The fixed half of a drone's arm hinge holds an eight-sided tube, 40 mm across flats, that ends at x = -22 mm and has M3 threads in its top, bottom and side flats at x = -60 and -31; x runs outward from an upright M5 pin at y = -34, z up from the tube's axis. The swinging half has a 15 mm knuckle (z = ±14) on that pin, a 35 mm tube from x = 16, and half a nose at y < 0 up to x = 42, its face grooved 3 mm deep and ±22 mm high, narrowing to ±19.9; a sleeve wedges both noses with a cone from 46.6 mm at x = 13 to 43.4 at x = 42. A 14 mm wide clip swivels on an M4 bolt at (-2, 33), its fork's inner faces at z = ±19.5, and stops 34 degrees from the arm; the joint bears 64 N m upward in spray, 12,000 a year.

The 64 N m should pass through the wedged noses and not the pin. So this half carries the matching half nose, coned from 46.6 to 43.4 mm, with a lap that fills the other half's groove and stops the two from sliding.

At 12,000 a year I injection mould it in PA6-GF30, with slides for socket, nose and holes. The barrel is 48 mm across. Its socket is 40.4 mm across flats, for the tube's tolerance, parallel for 30 mm and drafted beyond. Eight M3 screws hold the tube from four sides.

Two 6 mm lugs straddle the knuckle with 0.3 mm to spare on each side. They thin toward their tips for draft, and 2 mm pockets keep their thick roots from sinking. On the opposite side, lugs up to z = ±19.4 fill the clip's fork closely, so its bolt can set the friction, and a block beside them is the clip's stop. The nose is bored to 35.2 mm to clear the outer tube.

The model, in FreeCAD:

```python
"""Inner hinge."""

import math
import FreeCAD as App
import Part
from FreeCAD import Vector

ARM_STEP = 60
FOLD_R = 388
DRAFT = 0.6  # of mouldings
M3_HOLE = 3.4
M4_CLOSE = 4.2
M5_CLOSE = 5.1
LEAD_IN = 0.4
INNER_AF = 40
INNER_TO = 366
OUTER_D = 35
TUBE_PLAY, INNER_PLAY = 0.2, 0.4  # of round tubes; of the extrusion in its hinge
HINGE_D, HINGE_BACK, HINGE_SHOULDER = 48, 70, 13
HINGE_SCREWS = (-60, -31)
HINGE_BUTTON, HINGE_SEAM = (13, 1.2), -66  # the round pad between the top screws; the groove round the socket's mouth
HINGE_GAP, SOCKET_GRIP = 0.3, 30  # a socket is parallel for this length, and drafted beyond it
NOSE_D, NOSE_TIP, NOSE_END = 46.6, 43.4, 42  # the two noses make a slender cone
LAP_DEPTH, LAP_FLANK, LAP_DRAFT = 3, (22, 19.9), 8  # they lap, so that they can't slide on each other: its flank's height at the pin and at the tip
FOLD_PIN = (0, -34)
FOLD_ANGLE = 116
LUG_IN, LUG_OUT, LUG_R = 14.3, 20.3, 8
LUG_POCKETS, LUG_POCKET_DEPTH = [[(-1.8, -17), (-7.5, -17), (-4, -27), (-1.8, -27.5)], [(-9.5, -17), (-17.8, -17), (-8.5, -31.5), (-6, -28)]], 2
CLIP_PIN = (-2, 33)
CLIP_W = 14
CLIP_LUG = (16.2, 19.4)
CLIP_HOLDING = 90 + ARM_STEP - FOLD_ANGLE  # on its stop it stands square to the neighbouring arm, which is ARM_STEP further round and folds back by FOLD_ANGLE


def polar(r, angle):
    return r * math.cos(math.radians(angle)), r * math.sin(math.radians(angle))


def rise(run, angle=DRAFT):
    return run * math.tan(math.radians(angle))


def corners(points):
    """Each point between its two neighbours."""
    return zip(points[-1:] + points[:-1], points, points[1:] + points[:1])


def outline(points, r=0):
    """A closed wire through the points, with its corners rounded to r."""
    points = [Vector(*p) for p in points]
    if not r:
        return Part.makePolygon(points + points[:1])
    arcs = []
    for before, at, after in corners(points):
        u, v = (before - at).normalize(), (after - at).normalize()
        half = u.getAngle(v) / 2
        inward = (u + v).normalize()
        run = r / math.tan(half)
        arcs.append((at + u * run, at + inward * (r / math.sin(half) - r), at + v * run))
    edges = []
    for arc, following in zip(arcs, arcs[1:] + arcs[:1]):
        edges.append(Part.Arc(*arc).toShape())
        edges.append(Part.makeLine(arc[2], following[0]))
    return Part.Wire(edges)


def across_x(x, points):
    """Points of a section that stands square to x."""
    return [(x, y, z) for y, z in points]


def regular(across, sides, turn):
    return [polar(across / 2 / math.cos(math.pi / sides), turn + 360 / sides * k) for k in range(sides)]


def rod(d, start, end, d_end=None):
    """A round bar, cone or hole between two points."""
    start = Vector(*start)
    run = Vector(*end) - start
    if d_end:
        return Part.makeCone(d / 2, d_end / 2, run.Length, start, run)
    return Part.makeCylinder(d / 2, run.Length, start, run)


def boss(d, at, foot, tip, draft=DRAFT):
    """A drafted upright post, d across at its tip."""
    return rod(d + 2 * rise(abs(tip - foot), draft), (*at, foot), (*at, tip), d)


def drafted(points, foot, amount, angle=DRAFT):
    """An upright extrusion of an anticlockwise outline that narrows by a draft angle, or widens by a negative one."""
    up = Vector(0, 0, 1)
    inset = rise(abs(amount), angle)
    near = [Vector(x, y, foot) for x, y in points]
    far = []
    for before, at, after in corners(near):
        u, v = (at - before).normalize(), (after - at).normalize()
        far.append(at - (u + v).cross(up) * (inset / (1 + u.dot(v))) + up * amount)
    return Part.makeLoft([outline(near), outline(far)], True, True)


def block(x, y, z):
    return Part.makeBox(x[1] - x[0], y[1] - y[0], z[1] - z[0], Vector(x[0], y[0], z[0]))


def octagon(across, start, end, corner=0):
    """An eight-sided bar along x with a flat on top."""
    section = outline(across_x(start, regular(across, 8, 22.5)), corner)
    return Part.Face(section).extrude(Vector(end - start, 0, 0))


def lug(pin, radius, root, low, high):
    """A flat ear round an upright pin that thins toward its tip for draft; root: where it leaves the barrel."""
    side, reach = math.copysign(1, pin[1]), abs(pin[1])
    web = [(root[0], side * 8), (root[1], side * 8), (min(root[1], pin[0] + 0.95 * radius), pin[1] + side * 0.3 * radius), (pin[0] - 0.8 * radius, pin[1] + side * 0.6 * radius)]
    ear = Part.Face(outline([(x, y, low - 1) for x, y in web])).extrude(Vector(0, 0, high - low + 2))
    ear = ear.fuse(rod(2 * radius, (*pin, low - 1), (*pin, high + 1))).removeSplitter()
    grow, shrink = rise(reach, 0.52), rise(12, 0.52)
    wedge = [(0, low - grow), (side * (reach + 12), low + shrink), (side * (reach + 12), high - shrink), (0, high + grow)]
    return ear.common(Part.Face(outline(across_x(-60, wedge))).extrude(Vector(120, 0, 0)))


def inner_hinge_socket():
    """The room for the inner tube, and the cone beyond its stop."""
    stop, across = INNER_TO - FOLD_R, INNER_AF + INNER_PLAY
    grip = octagon(across, stop - SOCKET_GRIP, stop, 3)
    wide = across + 2 * rise(HINGE_BACK + stop - SOCKET_GRIP)
    mouth = [(stop - SOCKET_GRIP, across), (1 - HINGE_BACK, wide), (-HINGE_BACK, wide + 2 * LEAD_IN), (-HINGE_BACK - 20, wide + 2)]
    funnel = Part.makeLoft([outline(across_x(x, regular(size, 8, 22.5)), 3) for x, size in mouth], True, True)
    cone = rod(INNER_AF, (stop, 0, 0), (HINGE_SHOULDER + 2.5, 0, 0), INNER_AF - 0.8)
    return grip.multiFuse([funnel, cone])


def nose_lap():
    """The wedge by which the inner nose reaches into the outer one, along the whole split."""
    sections = []
    for x, top in zip((0, NOSE_END + HINGE_GAP), LAP_FLANK):
        low = top - rise(LAP_DEPTH, LAP_DRAFT)
        sections.append(outline(across_x(x, [(0, -top), (0, top), (-LAP_DEPTH, low), (-LAP_DEPTH, -low)])))
    return Part.makeLoft(sections, True, True)


(button, proud), middle = HINGE_BUTTON, sum(HINGE_SCREWS) / 2

lips = nose_lap()
lips = lips.cut(block((0, HINGE_D), (-HINGE_D, 0), (-OUTER_D / 2 - TUBE_PLAY, OUTER_D / 2 + TUBE_PLAY)))
lips = lips.cut(block((NOSE_END, HINGE_D), (-HINGE_D, HINGE_D), (-HINGE_D, HINGE_D)))

# the clip's stop
sections = []
for y, lean in ((19, 0), (37, 0.3)):
    x0, x1, z = 8.8 + lean, HINGE_SHOULDER - 0.1 - lean, 12 - lean
    sections.append(outline([(x0, y, -z), (x1, y, -z), (x1, y, z), (x0, y, z)]))
rest = Part.makeLoft(sections, True, True)
way = Vector(*polar(1, CLIP_HOLDING - 90), 0)
clip_back = Vector(*CLIP_PIN, 0) + way * (CLIP_W / 2)
rest = rest.common(rod(100, clip_back, clip_back + way * 50))

hinge = rod(HINGE_D, (-HINGE_BACK, 0, 0), (HINGE_SHOULDER, 0, 0))
seam = outline([(HINGE_SEAM, HINGE_D / 2 - 0.5, 0), (HINGE_SEAM + 1.2, HINGE_D / 2 + 0.5, 0), (HINGE_SEAM - 1.2, HINGE_D / 2 + 0.5, 0)])
hinge = hinge.cut(Part.Face(seam).revolve(Vector(0, 0, 0), Vector(1, 0, 0), 360))
hinge = hinge.fuse(rod(NOSE_D, (HINGE_SHOULDER, 0, 0), (NOSE_END, 0, 0), NOSE_TIP))
hinge = hinge.cut(block((0, NOSE_END), (-HINGE_D, 0), (-HINGE_D, HINGE_D)))
hinge = hinge.fuse(lips).fuse(rest)
for side in (1, -1):
    hinge = hinge.fuse(lug(FOLD_PIN, LUG_R, (-26, 0), *sorted((side * LUG_IN, side * LUG_OUT))))
    for pocket in LUG_POCKETS:
        hinge = hinge.cut(drafted(pocket, side * (LUG_OUT - LUG_POCKET_DEPTH), side * 4, -3))
    for span in (CLIP_LUG, (4, 7)):
        hinge = hinge.fuse(lug(CLIP_PIN, 6.5, (-15, 10), *sorted(side * z for z in span)))
half = CLIP_LUG[0] + 1.6
rib = outline([(CLIP_PIN[0] - 1.5, 10, -half), (CLIP_PIN[0] + 1.5, 10, -half), (CLIP_PIN[0] + 1.2, 29.5, -half), (CLIP_PIN[0] - 1.2, 29.5, -half)])
hinge = hinge.fuse(Part.Face(rib).extrude(Vector(0, 0, 2 * half)))
hinge = hinge.fuse(boss(button, (middle, 0), 21, HINGE_D / 2 + proud, 3))
for x in HINGE_SCREWS:
    for y, z in ((1, 0), (-1, 0), (0, 1), (0, -1)):
        hinge = hinge.fuse(rod(8.5, (x, 21 * y, 21 * z), (x, HINGE_D / 2 * y, HINGE_D / 2 * z)))
        hinge = hinge.cut(rod(M3_HOLE, (x, 0, 0), (x, HINGE_D * y, HINGE_D * z)))
hinge = hinge.cut(inner_hinge_socket())
hinge = hinge.cut(rod(OUTER_D + TUBE_PLAY, (0, 0, 0), (NOSE_END, 0, 0)))
hinge = hinge.cut(rod(M5_CLOSE, (*FOLD_PIN, -HINGE_D), (*FOLD_PIN, HINGE_D)))
hinge = hinge.cut(rod(M4_CLOSE, (*CLIP_PIN, -HINGE_D), (*CLIP_PIN, HINGE_D)))

result = hinge.removeSplitter()
Part.show(result)
```
